A fingernail works a toy quadcopter's power switch through this piece. Take y from the craft's centre toward the tail, and heights from the ground. The switch's lever is 1.3 mm wide and 0.8 mm thick, centred at 20.2 mm; it reaches from y = 11.3 to 12.85 and slides 1.5 mm sideways. The switch hangs under a circuit board 0.8 mm thick, whose underside is at 20.9 mm and whose edge is at y = 12; above the lever that edge has a notch 5.5 mm wide and 0.6 mm deep, through which whatever takes the lever must come down from above. The tail's wall is flat for 9 mm of its length, with faces at about y = 15.1 and 16.7. It has a slot 4.3 mm wide from 18.6 to 20.6, and the wall splits at 18.6, so the piece can be dropped in before the upper part closes. It must not tilt, jam or fall out. 200,000 are made a year.

The wall itself can be the guide. Two plates, each 7 mm long and 5 mm high, lie one on each side of it, 1.7 mm apart, and slide with a little play along their whole length, so a push at one edge doesn't tilt the cap. A neck 2 mm wide and 1.8 mm high joins them through the slot. With 1.5 mm of travel it keeps 0.4 mm at each end, so the switch's own stops act first. Once the wall is closed, the cap can't come out.

Inside, a fork with a 1.5 mm gap straddles the lever. It is 3.7 mm wide, so with the travel it takes 5.2 of the notch's 5.5 mm, and its tips stay 0.15 mm short of the notch's floor. Outside, a ridge 0.25 mm high gives the nail a hold. Bevels on the plates' facing edges guide them over both parts of the wall.

It is moulded in ABS. The mould parts level through the middle of the neck, so each half forms one of the two grooves and no slide is needed.

The model, in CadQuery:

```python
"""Switch cap. Two plates on a neck ride astride the tail's wall, which guides them over their whole length; a fork takes the switch's lever."""

import math
import cadquery as cq

WALL = 1
RIB_DRAFT = 0.6
LEAD_IN = 0.3
SEAM_Z = 18.6
WAIST = 32.4
RUNNING_PLAY = 0.2
BOARD = (22, 24, 0.8)
BOARD_Z = 20.9
LEVER = (1.3, 1.55, 0.8)
SWITCH_NOTCH = (5.5, 0.6)  # in the board's edge, through which the cap's fork comes down
RAIL = (9, 1.5, 6.4)  # length, thickness and height of the straight stretch of the tail's wall
SLIDER = (7, 1.1, 5)  # each of the cap's two plates
SLIDER_NECK = (2, 1.8)  # width and height
SLIDER_GRIP = (1.2, 0.25)  # a ridge for the fingernail
FIT_PLAY = 0.15
RAIL_Y = WAIST / 2 - WALL  # its inner face
SLIDER_Z = SEAM_Z + (SLIDER_NECK[1] + RUNNING_PLAY) / 2


def block(x0, x1, y0, y1, z0, z1, draft=RIB_DRAFT):
    """A rib or a pocket that has these sizes at z0 and narrows toward z1."""
    width, depth = abs(x1 - x0), abs(y1 - y0)
    less = 2 * abs(z1 - z0) * math.tan(math.radians(draft))
    return (
        cq.Workplane("XY", origin=((x0 + x1) / 2, (y0 + y1) / 2, z0))
        .rect(width, depth)
        .workplane(offset=z1 - z0)
        .rect(width - less, depth - less)
        .loft(ruled=True)
    )


(length, thick, high), gap = SLIDER, (LEVER[0] + RUNNING_PLAY) / 2
inner, outer = RAIL_Y - RUNNING_PLAY / 2 - 0.05, RAIL_Y + RAIL[1] + RUNNING_PLAY / 2 - 0.05
cap = cq.Workplane("XY")
for way in (-1, 1):
    end = SLIDER_Z + way * high / 2
    for y, side in ((inner, -1), (outer, 1)):
        plate = block(-length / 2, length / 2, y, y + side * thick, SLIDER_Z, end)
        cap = cap.union(plate.edges(cq.selectors.NearestToPointSelector((0, y, end))).chamfer(LEAD_IN))
    cap = cap.union(block(-SLIDER_NECK[0] / 2, SLIDER_NECK[0] / 2, inner - thick / 2, outer + thick / 2, SLIDER_Z, SLIDER_Z + way * SLIDER_NECK[1] / 2))
    cap = cap.union(block(-SLIDER_GRIP[0] / 2, SLIDER_GRIP[0] / 2, outer + thick / 2, outer + thick + SLIDER_GRIP[1], SLIDER_Z, end))
    for side in (-1, 1):
        cap = cap.union(block(side * gap, side * (gap + thick), BOARD[1] / 2 - SWITCH_NOTCH[1] + FIT_PLAY, inner - thick / 2, SLIDER_Z, SLIDER_Z + way * (BOARD_Z - SLIDER_Z)))

result = cap
```
